- Closes the hand opening in the floor of a robot's base, against dust and splashes from below (IP54).
- The opening is 144 mm wide and 174 mm long with half-round ends. Round it, on the same centre, lies a recess of 170 × 200 mm, 7 mm deep.
- The recess floor has eight M4 threads, four about each end's centre, on a radius of 78.5 mm at 22.5° and 67.5° to the long axis. The two centres are 30 mm apart.
- The base is also set down on flat floors, so nothing may stand out of the recess.
- Carries no load; the cables above it are clipped up.
- Comes off when the harness is changed. 1,000 a year.

With no load to carry, a flat sheet is enough. It is laser-cut from 2 mm mild steel, tumbled and zinc-plated against rust.

The outline is 168 × 198 mm, which leaves 1 mm all round in the recess and laps the opening's rim by 12 mm. That lap gives liquid gasket a proper seat on both sides of the screws. The holes are 4.5 mm, with 3.2 mm of metal left outside them.

Sheet and screw head together take 2 + 4 = 6 mm of the 7 mm depth, so the base still stands flat. The longest gap between screws is 90 mm, along the straight sides.

The part in CadQuery (millimetres):

```python
"""Bottom cover."""

import math
import cadquery as cq


def polar(r, angle):
    return r * math.cos(math.radians(angle)), r * math.sin(math.radians(angle))


def ring(circle, count, start=0):
    return [polar(circle / 2, start + 360 * k / count) for k in range(count)]


CLEAR = {3: 3.4, 4: 4.5, 5: 5.5, 6: 6.6, 8: 9, 10: 11, 12: 13.5, 16: 18}
HAND_WAY = 144
HAND_WAY_L = 30
BOTTOM_RIM = 12
BOTTOM_T = 2
BOTTOM_SCREWS = [(u - HAND_WAY_L * (u < 0), v) for u, v in ring(HAND_WAY + BOTTOM_RIM + 1, 8, 22.5)]

width = HAND_WAY + 2 * BOTTOM_RIM

cover = (
    cq.Workplane("XY")
    .pushPoints([(-HAND_WAY_L / 2, 0)])
    .slot2D(HAND_WAY_L + width, width)
    .extrude(BOTTOM_T)
    .faces(">Z")
    .workplane(origin=(0, 0, 0))
    .pushPoints(BOTTOM_SCREWS)
    .hole(CLEAR[4])
)

result = cover
```
